Between a robot's roll reducer and its one-sided forearm sits this part, which turns with both and houses a 60 mm square motor, 96 mm long. From the reducer's output (97 mm across, eight M5 on a 72 mm circle), the forearm lies on a plane 52 mm beside the roll axis, with six M6 screws at 28, 70 and 115 mm, 39.5 mm to either side, and 5 mm dowels at 50 and 92 mm on opposite sides; the motor stands in from that plane at 84 mm, cables pass into the forearm through a bushed 18 mm hole at 41 mm, in line with the axis, a 28 mm cable tube with a 25 mm bore is fixed on the axis, a cap on three M4 screws closes the far end, and a hose bracket needs two M6 threads on top at 50 and 100 mm. A notch in the reducer's rim, underneath, marks the roll's zero. Expect about 110 N m of bending and as much peak torque; 20 a year.

Most of this is round about the roll axis, so I turn a cup from 6061-T6, which is light at the end of a long arm. A recess 97 mm wide and 3 mm deep centres it on the reducer, and a 14 mm floor takes the M5 screws.

The motor reaches 44 mm past the axis, so a 112 mm bore holds it. The outside is 140 mm. Milled flat at 52 mm from the axis, that gives a face 94 mm wide. A 64 mm window lets the motor in and leaves a land of 15 mm on each side, with the M6 threads in its middle.

The dowel holes are H7 within 0.02 mm, because they fix the forearm's angle. On the axis, a 28.1 mm hole ends at a 2 mm lip with a 25 mm bore: the tube stops there, and cables pass without a step. The length from the reducer's face is 130 mm.

CAD program (FreeCAD, mm):

```python
"""Forearm root."""

import math
import FreeCAD as App
import Part
from FreeCAD import Vector

CLEAR = {3: 3.4, 4: 4.5, 5: 5.5, 6: 6.6, 8: 9, 10: 11, 12: 13.5, 16: 17.5, 20: 22}  # clearance hole of each thread
LEAD = 0.5  # lead-in chamfer
ZERO_MARK = (2.5, 1.5)  # dimple on each link that meets a notch in its reducer's rim at the axis's zero
WAVE_32 = {"out_z": 25, "out_d": 97, "out_pcd": 72, "out_m": 5}
WAVE_SCREWS, WAVE_PILOT = 8, 3
ROLL_SEAT = 205
LINER = (28, 1.5)
LINER_LIP = 2
ROOT_FROM, ROOT_TO, ROOT_D, ROOT_BORE, ROOT_FLOOR, ROOT_WINDOW = ROLL_SEAT + WAVE_32["out_z"], 360, 140, 112, 14, 32
ROOT_BOLTS = [(z, y) for z in (258, 300, 345) for y in (-39.5, 39.5)]
ROOT_DOWELS = ((280, -39.5), (322, 39.5))
ROOT_DOWEL = 5
ROOT_BRACKET = (280, 330)  # M6 holes on top, for the torch hose's bracket
FORE_IN = -52


def polar(radius, angle):
    return radius * math.cos(math.radians(angle)), radius * math.sin(math.radians(angle))


def ring(pcd, count, start=0):
    return [polar(pcd / 2, start + 360 * k / count) for k in range(count)]


def holes(spots, direction, d, depth):
    """Round holes that go depth from the spots along direction."""
    return [Part.makeCylinder(d / 2, depth, Vector(*spot), Vector(*direction)) for spot in spots]


def turn(profile):
    """Revolves corners (diameter, z) about z; a third number chamfers that corner."""
    points = []
    for before, corner, after in zip(profile[-1:] + profile[:-1], profile, profile[1:] + profile[:1]):
        here = Vector(corner[0] / 2, 0, corner[1])
        if len(corner) > 2:
            for p in (before, after):
                points.append(here + (Vector(p[0] / 2, 0, p[1]) - here).normalize() * corner[2])
        else:
            points.append(here)
    outline = Part.Face(Part.makePolygon(points + points[:1]))
    return outline.revolve(Vector(0, 0, 0), Vector(0, 0, 1), 360)


LINER_BORE = LINER[0] - 2 * LINER[1]
ROOT_CAP_HOLES = [polar((ROOT_D + ROOT_BORE) / 4, angle) for angle in (-105, 0, 105)]


def root_blank():
    """About the roll axis, z, which counts from the robot's elbow axis: the reducer's output face lies at 230. The forearm's plane faces -x, and the top -y."""
    w, back, floor, hole = WAVE_32, ROOT_FROM - WAVE_PILOT, ROOT_FROM + ROOT_FLOOR, LINER[0] + 0.1
    return turn([(hole, ROOT_FROM, LEAD), (w["out_d"], ROOT_FROM), (w["out_d"], back, LEAD), (ROOT_D, back, 2), (ROOT_D, ROOT_TO, 1), (ROOT_BORE, ROOT_TO, LEAD),
                 (ROOT_BORE, floor), (LINER_BORE, floor), (LINER_BORE, floor - LINER_LIP), (hole, floor - LINER_LIP)])


def root_window():
    """For the motor and the cables."""
    depth = 12
    window = Part.makeBox(depth, 2 * ROOT_WINDOW, 140, Vector(FORE_IN, -ROOT_WINDOW, ROOT_FROM + ROOT_FLOOR + 2))
    return window.makeFillet(8, [e for e in window.Edges if abs(e.Length - depth) < 1e-6])


w, floor = WAVE_32, ROOT_FROM + ROOT_FLOOR
root = root_blank()
root = root.cut(Part.makeBox(50, 200, 200, Vector(FORE_IN - 50, -100, 200)))
root = root.cut(root_window())

cuts = holes([(x, y, floor) for x, y in ring(w["out_pcd"], WAVE_SCREWS)], (0, 0, -1), CLEAR[w["out_m"]], ROOT_FLOOR)
cuts += holes([(FORE_IN, y, z) for z, y in ROOT_BOLTS], (1, 0, 0), 6, 22)
cuts += holes([(FORE_IN, y, z) for z, y in ROOT_DOWELS], (1, 0, 0), ROOT_DOWEL, 22)
cuts += holes([(x, y, ROOT_TO) for x, y in ROOT_CAP_HOLES], (0, 0, -1), 4, 12)
cuts += holes([(0, -ROOT_D / 2, z) for z in ROOT_BRACKET], (0, 1, 0), 6, 11)
cuts += holes([(0, ROOT_D / 2, ROOT_FROM + 2)], (0, -1, 0), *ZERO_MARK)
for tool in cuts:
    root = root.cut(tool)

result = root.removeSplitter()
Part.show(result)
```
